Needed: 120 plates a year for the middle legs of a crawler undercarriage, where a track beam hangs from a lengthwise square tube and no cross tube is near. With x from the machine's middle plane and z from the ground, the tube is 220 mm square with 20 mm corners and spans x 435 to 655 and z 575 to 795. The beam's cheek stands at x 780, from z 211 up to a top face at z 540.

When the machine rocks over a crest, each plate takes 38 kN upward at x 925. The returning chain passes above z 600 outboard of x 720, and the plate is welded into a painted frame that works in mud.

With no cross tube here, the leg's moment has to go into the square tube and twist it. The plate therefore grips the tube on two faces: the whole flat of its underside, and its outer side up to 97 mm above that.

From there an arm about 235 mm deep slopes down to the cheek, below the chain. At the middle of the tube's rounded lower outer corner 176 mm of depth remain, 344 mm from the load: 38 kN × 344 mm = 13.1 kN m, or 169 MPa in 15 mm S355 without help from the welds. Inboard the plate tapers to 30 mm under the tube and ends flush with its inner face.

The inside corner is rounded to 20 mm, so that it follows the tube and the weld runs on round it. A sharp corner would stand free of the tube: the welds would end at a sharp notch in the section that carries the arm's moment, where cracks can start, and the gap, up to 8 mm wide, would hold mud and water against steel that paint hardly reaches. At the foot the plate covers the cheek's full height and laps 40 mm onto the beam's top face.

It is a flat laser-cut blank with no holes or bends.

CAD program (CadQuery, mm):

```python
"""Middle leg plate, drawn lying flat: x is the distance from the machine's middle plane, y the height above the ground, z the plate's thickness."""

import cadquery as cq

SHOE_PLATE = 8
GROUSER = 18
LINK_TOP, LINK_RAIL = 33, 42  # from the pin to the shoe, and to the rail
SHOE_FACE = LINK_TOP + SHOE_PLATE
TRACK_X = 925
GROUND_PINS = SHOE_FACE + GROUSER
ROLLER_D = 120
ROLLER_Z = GROUND_PINS + LINK_RAIL + ROLLER_D / 2 + 0.1
COLLAR_FOOT = 50
BEAM_HALF = 145
BEAM_TOP = 540
BEAM_FOOT = ROLLER_Z + COLLAR_FOOT
DECK_TOP = 830
DECK_T = 20
PAD_T = 15
INNER_BEAM = 220
INNER_R = 20  # the square tube's corners
INNER_X = 545
INNER_TOP = DECK_TOP - DECK_T - PAD_T
INNER_FOOT, INNER_IN, INNER_OUT = INNER_TOP - INNER_BEAM, INNER_X - INNER_BEAM / 2, INNER_X + INNER_BEAM / 2
LEG_T = 15
LEG_OUT = TRACK_X - BEAM_HALF
LEG_ROOF, LEG_SHIN = [(INNER_OUT, 672), (LEG_OUT, 510)], [(726, BEAM_FOOT), (450, 545)]
LEG_LAP = 40  # how far the plate laps onto the beam's top face
LEG_FOOT = [(742, BEAM_TOP + 20), (LEG_OUT + LEG_LAP, BEAM_TOP + 6), (LEG_OUT + LEG_LAP, BEAM_TOP), (LEG_OUT, BEAM_TOP), (LEG_OUT, BEAM_FOOT), *LEG_SHIN]
LEG_KNEE_Z = LEG_SHIN[1][1]

points = [(INNER_IN, INNER_FOOT), (INNER_OUT, INNER_FOOT), LEG_ROOF[0], *LEG_FOOT, (INNER_IN, LEG_KNEE_Z)]

result = (
    cq.Workplane("XY")
    .polyline(points)
    .close()
    .extrude(LEG_T)
    .edges("|Z")
    .edges(cq.selectors.NearestToPointSelector((INNER_OUT, INNER_FOOT, LEG_T / 2)))
    .fillet(INNER_R)  # the weld runs round the tube's corner
)
```
